A sprung drive unit hangs from a horizontal steel plate and swings by -1.5° to 2° about a low pivot; two of these pieces join plate and pivot. Measured from the pivot's axis, the plate's underside is 172 mm up, and there the piece may be joined to it from 105 to 20 mm in front. At the pivot it holds a flanged dry bush, 23 mm outside, 20 mm deep under its flange. A wall stands 35 mm behind the axis. In front a motor sweeps past, so up to 20 mm above the axis the piece must stay within 40 mm of it. Between 132 and 152 mm up it passes a deck slot 37 mm wide. Each piece takes up to 5 kN upward, 6 kN fore and aft, and 3.5 kN sideways. The vehicle works indoors, and 48 are needed a year.

The pivot lies behind the place where the plate can be welded, so the lug has to lean. It is 56 mm wide round the bush, which keeps it 28 mm from the axis on both sides: 7 mm off the wall and 12 mm inside the motor's limit. Above the motor it runs forward to a root 85 mm long.

I choose 25 mm S355 plate. It takes the bush's full 20 mm and leaves 6 mm on each side in the deck slot. At the root, 6 kN × 172 mm and the offset upward force make about 1,350 N m, or 45 MPa. The sideways 3.5 kN adds 68 MPa at most.

The outline is laser-cut, with radii of 26 to 60 mm at its turns. The bores of a pair are drilled and reamed in line only after both lugs are welded to the plate, since welding would pull finished bores out of line.

The model, in build123d:

```python
"""Swing lug."""

from functools import cache
from build123d import *

TURRET_TOP = 281
SPOT_FACE = 1
RING_Z = TURRET_TOP
RING_FLOOR = 6
SLEW = (90, 210, 25)  # crossed roller bearing CRBF9025AT
SLEW_Z = RING_Z + RING_FLOOR
KING_Z = SLEW_Z + SLEW[2]
KING_FLANGE = 16
SWING_Z = KING_Z + KING_FLANGE - SPOT_FACE
PIVOT_Y = 235
PIVOT_Z = 155
PIVOT_BUSH_D = 23
PIVOT_R = 28
PIVOT_LUG_T = 25
LUG_ROOT, LUG_KNEE_Z = (130, 215), 260  # along the swing plate, and where a lug turns away from the traction motor's sweep


def outline(corners):
    """A sketch through corners (x, y) or (x, y, radius)."""
    area = sum(a[0] * b[1] - a[1] * b[0] for a, b in zip(corners, [*corners[1:], corners[0]]))
    with BuildSketch() as sketch:
        Polygon(*[c[:2] for c in (corners if area > 0 else corners[::-1])], align=None)
        for x, y, radius in (c for c in corners if len(c) > 2):
            fillet(sketch.vertices().sort_by_distance((x, y, 0))[0], radius)
    return sketch.sketch


def slab(corners, z0, z1, plane=Plane.XY, mode=Mode.ADD):
    """Extrudes an outline from z0 to z1 above a plane."""
    extrude(plane.offset(z0) * outline(corners), amount=z1 - z0, dir=plane.z_dir, mode=mode)


def rounds(diameter, z0, z1, points=((0, 0),), plane=Plane.XY, mode=Mode.ADD):
    """Extrudes a circle at each point from z0 to z1 above a plane."""
    with BuildSketch(plane.offset(z0)) as sketch:
        with Locations(*[tuple(p) for p in points]):
            Circle(diameter / 2)
    extrude(sketch.sketch, amount=z1 - z0, dir=plane.z_dir, mode=mode)


def holes(diameter, z0, z1, points=((0, 0),), plane=Plane.XY):
    rounds(diameter, z0, z1, points, plane, Mode.SUBTRACT)


def plain_plate(corners, thickness, *bores):
    """A flat plate with through holes, each given as (diameter, points)."""
    with BuildPart() as part:
        slab(corners, 0, thickness)
        for diameter, points in bores:
            holes(diameter, 0, thickness, points)
    return part.part


@cache
def make_swing_lug():
    """The origin is on the pivot; the lug hangs under the swing plate. It is drawn lying flat: y is up as fitted, x points back to the wall, and z runs through the plate's thickness."""
    (front, back), top = (y - PIVOT_Y for y in LUG_ROOT), SWING_Z - PIVOT_Z
    corners = [(front, top), (front, LUG_KNEE_Z - PIVOT_Z, 30), (-PIVOT_R, PIVOT_R, 30), (-PIVOT_R, -PIVOT_R, 26), (PIVOT_R, -PIVOT_R, 26), (PIVOT_R, PIVOT_R, 60), (back, top)]
    return plain_plate(corners, PIVOT_LUG_T, (PIVOT_BUSH_D, [(0, 0)]))


result = make_swing_lug()
```
